Design the front cover of a pneumatic pallet stopper. It carries the unit on the conveyor plate, closes the cylinder and guides the rod. Heights are from the plate's top face.

- Plate: four M4 screws on a 40 mm square; at most 55 mm wide.
- Body, below: a 23 mm seat 12.5 mm deep; four M4 screws from behind on a 26 mm square, tips at +6.5.
- Rod: 16 mm. Bush 16 x 18 x 10, centred at -1.8. Seal 16 x 22 x 3.2 with a wiper.
- The rod's bumper, 19.4 mm across, stops at -10 with 314 N.
- Air: two 3 mm passages, 12 mm apart on a line 17 mm off axis, each also needing an M5 side port.
- A 6 mm guide rod with M4 stud, 15 mm off axis, in any of four quarter positions.
- A release pin lands on the outer face at +8.

The bush takes 484 N sideways. Air reaches 1 MPa, with dust outside. 3,000 a year.

The plate wants a square and the rod wants round, concentric seats, so I start from square 6061 bar, turn the spigot and bores, and mill the rest. Bush seat and seal groove come from one chucking, which keeps them in line. Black anodising follows.

The flange is 48 mm square and 8 mm thick, which puts the outer face at +8 and gives the body screws 6.5 mm of thread. The spigot is 22.9 mm across and ends at -10. There its bore closes to 16.4 mm, which shoulders the bush and leaves a ring for the bumper.

The mouth is 19 mm, so the 18 mm bush enters from outside, while the seal snaps into a 22 mm groove behind it. A 1.5 mm O-ring in a groove 1.2 mm deep, measured to the seat, is squeezed by a fifth. Between that groove and the bush seat 1.3 mm of wall remains. On the bush, 484 N over 16 x 10 mm is 3 MPa. Four counterbored M4 seats take the guide rod.

The model, in FreeCAD:

```python
"""Front cover."""

import FreeCAD as App
import Part
from FreeCAD import Vector
from math import radians, tan

ROD_D = 16
LEAD_IN, EDGE = 0.5, 0.3
PORT_X, PORT_PITCH = 17, 12
PORT_D = 5
PORT_DRILL = 4.2
PASSAGE_D = 3
TIE_D = 4
TIE_PITCH = 26
FRONT_SEAT_D = 23
O_GROOVE_W = 2
O_GROOVE_DEPTH = 1.2
COVER_PLAY = 0.1  # taken off the spigot's diameter; its anodising and the body's leave 0.06 of it
FLANGE_W, FLANGE_T, FLANGE_R = 48, 8, 3
MOUNT_PITCH, MOUNT_D = 40, 4.5  # four M4 mounting screws
SPIGOT_L, SPIGOT_RING_Z, ROD_CLEAR_D = 10, -5, 16.4  # the spigot's end closes in round the rod and takes the bumper
ROD_SEAL_D, ROD_SEAL_Z, ROD_SEAL_W = 22, 3.5, 3.5
WIPER_D = 19
BUSH_D, BUSH_L = 18, 10  # ISO 3547 wrapped bush 16 x 18 x 10; short and far forward, so that it doesn't cock before the piston's own guide ring bears on the cylinder's bore
BUSH_Z = ROD_SEAL_Z - EDGE - BUSH_L
SIDE_PORT_DEPTH = 6.5
SIDE_PORT_DRILL_DEPTH = 8.5
GUIDE_R = 15
GUIDE_D = 6
GUIDE_SEAT = 1.5
GUIDE_STUD_D = 4


def half_section(points):
    """A turned piece's half section from (radius, z) points."""
    corners = [Vector(r, 0, z) for r, z in points]
    return Part.Face(Part.makePolygon(corners + corners[:1]))


def ring_section(outside, bore, z0, z1):
    return half_section([(bore / 2, z0), (outside / 2, z0), (outside / 2, z1), (bore / 2, z1)])


def turned(section):
    """The solid that a half section sweeps round the Z axis."""
    solid = section.revolve(Vector(0, 0, 0), Vector(0, 0, 1), 360)
    if solid.Volume < 0:
        solid.reverse()
    return solid


def drilled_section(d, depth, thread=0, thread_depth=0, point=140):
    """A blind hole that runs down from Z = 0 and ends in the drill's point."""
    mouth = [(thread / 2, 0), (thread / 2, -thread_depth), (d / 2, -thread_depth)] if thread else [(d / 2, 0)]
    return [(0, 0), *mouth, (d / 2, -depth), (0, -depth - d / 2 / tan(radians(point / 2)))]


def drill(piece, mouth, outward, points):
    """Cuts a revolved hole into the piece; outward points out of the hole."""
    tool = turned(half_section(points))
    tool.Placement = App.Placement(Vector(*mouth), App.Rotation(Vector(0, 0, 1), Vector(*outward)))
    return piece.cut(tool)


def lead_in(piece, d, outward, mouths):
    """Chamfers the mouths of holes in the piece."""
    for mouth in mouths:
        piece = drill(piece, mouth, outward, [(0, 0), (d / 2 + EDGE, 0), (d / 2 - EDGE, -2 * EDGE), (0, -2 * EDGE)])
    return piece


PORTS = [(PORT_X, side * PORT_PITCH / 2) for side in (1, -1)]
TIES = [(x * TIE_PITCH / 2, y * TIE_PITCH / 2) for x, y in ((1, 1), (-1, 1), (-1, -1), (1, -1))]
MOUNTS = [(x * MOUNT_PITCH / 2, y * MOUNT_PITCH / 2) for x, y in ((1, 1), (-1, 1), (-1, -1), (1, -1))]
GUIDE_SEATS = [(GUIDE_R, 0), (0, GUIDE_R), (-GUIDE_R, 0), (0, -GUIDE_R)]
SPIGOT_D = FRONT_SEAT_D - COVER_PLAY
SPIGOT = [(SPIGOT_D / 2 - LEAD_IN, -SPIGOT_L), (SPIGOT_D / 2, -SPIGOT_L + LEAD_IN), (SPIGOT_D / 2, 0)]
COVER_BORE = [(WIPER_D / 2 + EDGE, FLANGE_T), (WIPER_D / 2, FLANGE_T - EDGE), (WIPER_D / 2, ROD_SEAL_Z), (BUSH_D / 2 + EDGE, ROD_SEAL_Z),
              (BUSH_D / 2, ROD_SEAL_Z - LEAD_IN), (BUSH_D / 2, BUSH_Z), (ROD_CLEAR_D / 2, BUSH_Z)]
SPIGOT_BORE = [(ROD_CLEAR_D / 2 + EDGE, -SPIGOT_L), (ROD_CLEAR_D / 2, EDGE - SPIGOT_L)]


cover = Part.makeBox(FLANGE_W, FLANGE_W, FLANGE_T, Vector(-FLANGE_W / 2, -FLANGE_W / 2, 0))
cover = cover.makeFillet(FLANGE_R, [e for e in cover.Edges if e.BoundBox.ZLength > FLANGE_T / 2])
cover = cover.makeChamfer(EDGE, [e for e in cover.Edges if e.BoundBox.ZLength < FLANGE_T / 2])
cover = cover.fuse(turned(half_section([(0, -SPIGOT_L), *SPIGOT, (0, 0)]))).removeSplitter()
cover = cover.cut(turned(ring_section(FRONT_SEAT_D, FRONT_SEAT_D - 2 * O_GROOVE_DEPTH, SPIGOT_RING_Z - O_GROOVE_W / 2, SPIGOT_RING_Z + O_GROOVE_W / 2)))
cover = drill(cover, (0, 0, 0), (0, 0, 1), [(0, FLANGE_T), *COVER_BORE, *SPIGOT_BORE[::-1], (0, -SPIGOT_L)])
cover = cover.cut(turned(ring_section(ROD_SEAL_D, ROD_D, ROD_SEAL_Z, ROD_SEAL_Z + ROD_SEAL_W)))
for x, y in MOUNTS:
    cover = cover.cut(Part.makeCylinder(MOUNT_D / 2, FLANGE_T, Vector(x, y, 0)))
for x, y in TIES:
    cover = cover.cut(Part.makeCylinder(TIE_D / 2, FLANGE_T, Vector(x, y, 0)))
for x, y in GUIDE_SEATS:
    cover = cover.cut(Part.makeCylinder(GUIDE_STUD_D / 2, FLANGE_T, Vector(x, y, 0)))
    cover = cover.cut(Part.makeCylinder(GUIDE_D / 2, GUIDE_SEAT, Vector(x, y, FLANGE_T - GUIDE_SEAT)))
for x, y in PORTS:
    cover = drill(cover, (FLANGE_W / 2, y, FLANGE_T / 2), (1, 0, 0), drilled_section(PORT_DRILL, SIDE_PORT_DRILL_DEPTH, PORT_D, SIDE_PORT_DEPTH))
    cover = drill(cover, (x, y, 0), (0, 0, -1), drilled_section(PASSAGE_D, FLANGE_T / 2))
cover = lead_in(cover, MOUNT_D, (0, 0, 1), [(*mount, FLANGE_T) for mount in MOUNTS])
cover = lead_in(cover, GUIDE_D, (0, 0, 1), [(*seat, FLANGE_T) for seat in GUIDE_SEATS])
cover = lead_in(cover, TIE_D, (0, 0, -1), [(*tie, 0) for tie in TIES])
cover = lead_in(cover, PORT_D, (1, 0, 0), [(FLANGE_W / 2, y, FLANGE_T / 2) for x, y in PORTS])

result = cover.removeSplitter()
Part.show(result)
```
